This gear sits on the motor shaft of a mower's wheel drive and turns the first planets. Zero lies 1.2 mm in front of the motor's nose; plus is toward the gearbox.

- Motor shaft: hardened, 3 mm in diameter, ending at 6.0 mm. Its far end can be supported while the gear is fitted.
- Four acetal planets, 7.5 mm from the axis, from 2 to 6 mm: 17 teeth, module 0.5, 20°, profile shift +0.26.
- The fixed ring has 48 teeth; the stage must reduce by 5 to 1.
- A washer with an 8 mm hole lies at 1.3 to 1.8 mm, and the gear passes through it.
- A carrier plate turns at 6.2 mm.
- The motor is fitted last, so the gear enters all four planets unseen. It is fed in on a light spring while the wheel's hub is turned slowly.
- 50 mNm at the peak; 4,125 rpm, both ways, in grease.
- Make 120,000 a year.

Five to 1 with a 48-tooth ring asks for 12 teeth. An unshifted 12-tooth gear would be undercut, so the profile is shifted by +0.3. The tip diameter becomes 7.3 mm, which still passes the washer's 8 mm hole.

It is the fastest gear in the train, and its ring of steel round the shaft is thin: 1.03 mm under the tooth gaps. I use 42CrMo4. The blank is turned and reamed, then hobbed on its own bore, so the teeth run true to the shaft.

The gear is 6 mm long. Four millimetres mesh, and two more behind them lengthen the seat. The bore is 2.98 mm, for 0.02 mm of grip, which holds far more than 50 mNm. It also stretches the thin ring with roughly 950 MPa at the bore, and presses on it there with 450 MPa; together they equal about 1,240 MPa. Even quenched and tempered, 42CrMo4 yields at about 900 MPa, so the bore will yield. It must be reamed to 2.99 mm instead: half the grip brings the 1,240 MPa down to about 620 MPa, and still holds over 1 Nm. The press fit is to be tested.

A 0.5 mm chamfer on the leading tooth ends eases them into the planets' gaps blind. It can't turn a tooth that lands on a planet's tooth; the slow turning of the hub brings the gap round.

CAD program (build123d, mm):

```python
"""Pinion. The teeth are chamfered at the end that enters the planets."""

from math import acos, cos, degrees, pi, radians, sin, tan
from build123d import *

LEAD_IN = 0.3
MODULE, PRESSURE_ANGLE, BACKLASH = 0.5, 20, 0.03
SUN_TEETH = 12
SUN_SHIFT = 0.3
SUN_TIP_D = 7.3
TOOTH_DEPTH = 2.25 * MODULE
PINION_L, PINION_BORE, PINION_CHAMFER = 6, 2.98, 0.5
UP = (Align.CENTER, Align.CENTER, Align.MIN)


def polar(r, angle):
    return r * cos(radians(angle)), r * sin(radians(angle))


def half_section(points):
    """A closed (radius, z) outline, to be revolved about Z."""
    with BuildSketch(Plane.XZ) as section:
        Polygon(*points, align=None)
    return section.sketch


def gear_outline(teeth, shift, thinned, root_r, foot_r, head_r, tip_r):
    """Involute teeth, the first on +X. Each flank is an arc through three points of the involute, from foot_r to head_r;
    one arc through root_r joins two feet, and one through tip_r two heads."""
    pitch_r, pressure, step = MODULE * teeth / 2, radians(PRESSURE_ANGLE), 360 / teeth
    thickness = MODULE * (pi / 2 + 2 * shift * tan(pressure)) - thinned

    def flank(r, middle, side):
        roll = acos(min(base_radius(teeth) / r, 1))
        return polar(r, middle + side * degrees(thickness / (2 * pitch_r) + tan(pressure) - pressure - tan(roll) + roll))

    edges = []
    for middle in (k * step for k in range(teeth)):
        for side in (-1, 1):
            edges.append(Edge.make_three_point_arc(*(flank(r, middle, side) for r in (foot_r, (foot_r + head_r) / 2, head_r))))
        edges.append(Edge.make_three_point_arc(flank(head_r, middle, -1), polar(tip_r, middle), flank(head_r, middle, 1)))
        edges.append(Edge.make_three_point_arc(flank(foot_r, middle, 1), polar(root_r, middle + step / 2), flank(foot_r, middle + step, -1)))
    return Face(Wire(edges))


def base_radius(teeth):
    return MODULE * teeth / 2 * cos(radians(PRESSURE_ANGLE))


def spur_outline(teeth, shift, tip_d):
    """Below the base circle, each gap is one full radius."""
    return gear_outline(teeth, shift, BACKLASH, tip_d / 2 - TOOTH_DEPTH, base_radius(teeth), tip_d / 2, tip_d / 2)


def sun_outline():
    return spur_outline(SUN_TEETH, SUN_SHIFT, SUN_TIP_D)


tip_r = SUN_TIP_D / 2
with BuildPart() as pinion:
    extrude(sun_outline(), PINION_L, dir=(0, 0, 1))
    revolve(half_section([(tip_r - PINION_CHAMFER, PINION_L), (tip_r + LEAD_IN, PINION_L), (tip_r + LEAD_IN, PINION_L - PINION_CHAMFER - LEAD_IN)]), Axis.Z, mode=Mode.SUBTRACT)
    Hole(PINION_BORE / 2)
    Cone(PINION_BORE / 2 + LEAD_IN, PINION_BORE / 2, LEAD_IN, align=UP, mode=Mode.SUBTRACT)

result = pinion.part
```
